An equipment arch of bent steel tube, 30 mm outside with a 2 mm wall, is bolted by its four feet to flat steel cheeks on our carrier. One M8 bolt goes crosswise through each foot, square to the tube and through its centre line. Tightened fully, the bolt clamps with 11 kN, which would flatten the tube and then work loose.

Design the piece that keeps the foot round.
- The bolt needs a free hole of 9 mm.
- The cheek lies against one side of the tube and the nut against the other, 30 mm apart.
- The hole through the tube will be drilled to suit your piece. It weakens the foot, so keep it small.
- It must not drop out when the arch is taken off, and the arch is coated after welding.

400 a year.

A plain sleeve through the foot takes the clamping force past the thin tube. Cheek and nut bear on its two ends, so its length is the tube's full 30 mm.

The bore is 9 mm for the bolt. With a 1.5 mm wall the sleeve is 12 mm outside and has 49.5 mm2 of section, so 11 kN presses it with 222 MPa. S355 carries that; S235 would be almost at yield. A thicker wall would only mean a larger hole in the foot.

A weld to the tube keeps it in place, and coating covers both together.

It is a stock tube size, sawn to length with square ends. Nothing needs turning.

CAD program (CadQuery, mm):

```python
"""Foot bush."""

import cadquery as cq

HOOP_D = 30
BUSH_D = 12
BUSH_WALL = 1.5

result = (
    cq.Workplane("XY")
    .circle(BUSH_D / 2)
    .circle(BUSH_D / 2 - BUSH_WALL)
    .extrude(HOOP_D)
)
```
